A cable plug's shell slides over a 15.65 mm nose and must lock there until a thumb presses. Design the piece that locks it. x runs back from the nose's face, z up from its axis.

- The plug's rim arrives from the front. It is held by a rear-facing edge at x 10.1, 1 to 1.5 mm above the nose, under a 100 N pull.
- Pivot socket: 1.7 high, 5 wide, round front at x 1.85, centre z 5.4; closed behind at x 3.55, beside a 3 mm channel.
- Shell slot: 3.2 wide, x 4.5 to 23.1; outside radius 9.1. Behind it a 15.3 mm bore, plain to x 24.6, offers an outward stop.
- A rubber ring crosses the slot at x 11.9 to 13.3, z 7.4.
- A leaf pushes up at x 20.9, z 5.3. A slope below stops an inward swing of 10.5°.
- Thumb force up to 80 N; top no higher than z 15.
- 200,000 a year.

One die-cast zinc piece, nickel-plated, combines ramp, catch, bridge, button, heel and pivot, so nothing has to be joined. Its flanks lean in by 1.5° from a parting plane at the pivot's height, where it is 2.8 mm wide.

The ramp averages 16° to the axis, so the incoming rim pushes the latch down easily. The catch reaches z 8.9, 1.1 mm above the nose, and has a steep rear face. The pull acts above the pivot and swings the latch outward, against the heel, so it cannot release itself. The bridge is weakest: about 100 MPa under the pull and at worst 170 MPa under the thumb, of zinc's 220 MPa.

The trunnion is 1.5 mm across and 4.8 long, with 0.1 mm of play. The bridge drops to z 7.35 to pass under the ring. The button rises 12° rearward to z 13 and has three grooves for grip. The heel's crown, radius 6 mm, is tighter than the bore, so it bears in the middle.

CAD program (CadQuery, mm):

```python
"""Latch."""

from math import cos, radians, sin, tan

import cadquery as cq

DRAFT = 1
LEAN, PLAY = 0.1, 0.1  # the draft of a low step; the clearance a side
NOSE_D = 15.65
NOSE_L = 13.3
BODY_D = 18.2
SEAM_D = 18.5
FRONT_L = 31.6
SLOT_X = 4.5
SLOT_END = 23.1
THREAD_BORE = 15.3
LATCH_W, LATCH_DRAFT, LATCH_EDGE = 2.8, 1.5, 0.3
RAMP = ((4.9, 7.4), (6.6, 8.05), (8.4, 8.2))
CATCH_X, CATCH_Z = 10.1, 8.9
BUTTON_X, BUTTON_Z, BUTTON_L, BUTTON_SLOPE, BUTTON_END = 14.3, 11.4, 7.7, 12, 22.5
NOTCH_X, NOTCH_PITCH, NOTCHES, NOTCH_R, NOTCH_DEPTH = 2.7, 1.75, 3, 0.7, 0.4
PIVOT_X, PIVOT_Z, TOE_D, TOE_W, TOE_NECK, TOE_EDGE = 2.7, 5.4, 1.5, 4.8, 1.3, 0.2
BELLY_Z = 5.3
BRIDGE_Z = 7.35
HEEL_X = 24.3
HEEL_R = 6


def drafted(d, length, angle=DRAFT):
    """The radius that a diameter has reached after that length of draft."""
    return d / 2 + length * tan(radians(angle))


def turned(*points):
    """An outline of (x, radius), revolved about X."""
    return cq.Workplane("XY").polyline(points).close().revolve(360, (0, 0, 0), (1, 0, 0))


slope = radians(BUTTON_SLOPE)
pad = cq.Plane(origin=(BUTTON_X, LATCH_W / 2, BUTTON_Z), xDir=(cos(slope), 0, sin(slope)), normal=(0, -1, 0))
pad_end = pad.toWorldCoords((BUTTON_L, 0))
toe_top, toe_bottom = (PIVOT_X, PIVOT_Z + TOE_NECK / 2), (PIVOT_X, PIVOT_Z - TOE_NECK / 2)
heel_x, heel_z = BUTTON_END + LATCH_EDGE + PLAY, THREAD_BORE / 2

latch = (
    cq.Workplane("XZ", origin=(0, LATCH_W / 2, 0))
    .moveTo(*RAMP[0])
    .threePointArc(RAMP[1], RAMP[2])
    .lineTo(CATCH_X, CATCH_Z)
    .lineTo(CATCH_X + LEAN, BRIDGE_Z)
    .lineTo(NOSE_L + PLAY, BRIDGE_Z)
    .lineTo(BUTTON_X, BUTTON_Z)
    .lineTo(pad_end.x, pad_end.z)
    .lineTo(BUTTON_END, heel_z + LEAN)
    # Heel, belly and toe
    .lineTo(HEEL_X - LEAN, heel_z + LEAN)
    .lineTo(HEEL_X, PIVOT_Z)
    .lineTo(HEEL_X, BELLY_Z)
    .lineTo(2 * PIVOT_X, BELLY_Z)
    .lineTo(*toe_bottom)
    .lineTo(*toe_top)
    .lineTo(RAMP[0][0] - LEAN, toe_top[1])
    .close()
    .extrude(LATCH_W)
)
notches = (
    cq.Workplane(pad)
    .pushPoints([(NOTCH_X + k * NOTCH_PITCH, NOTCH_R - NOTCH_DEPTH) for k in range(NOTCHES)])
    .circle(NOTCH_R)
    .extrude(LATCH_W)
)
latch = latch.cut(notches)


def is_ridge(edge):
    return BODY_D / 2 < edge.Center().z < BODY_D


def is_root(edge):
    c = edge.Center()
    return PIVOT_Z < c.z < NOSE_D / 2 and SLOT_X < c.x < SLOT_END


latch = latch.edges("|Y").filter(lambda e: is_ridge(e) or is_root(e)).fillet(LATCH_EDGE)

# The flanks lean in from the parting, at the height of the toe
lean = [(drafted(LATCH_W, -abs(z - PIVOT_Z), LATCH_DRAFT), z) for z in (0, PIVOT_Z, SEAM_D)]
flanks = cq.Workplane("YZ").polyline(lean + [(-y, z) for y, z in reversed(lean)]).close().extrude(FRONT_L)
latch = latch.intersect(flanks)

# The heel is crowned a little tighter than the bore that it stops on
crown = turned((heel_x, HEEL_R), (FRONT_L, HEEL_R), (FRONT_L, HEEL_R + 1), (heel_x - LEAN, HEEL_R + 1))
latch = latch.cut(crown.translate((0, 0, heel_z - HEEL_R)))

# Trunnion: the block's socket holds it in front and the insert's step behind, with 0.1 of play each way
trunnion = (
    cq.Workplane("XZ", origin=(PIVOT_X, 0, PIVOT_Z))
    .cylinder(TOE_W, TOE_D / 2)
    .edges("%CIRCLE")
    .fillet(TOE_EDGE)
)

result = latch.union(trunnion)
```
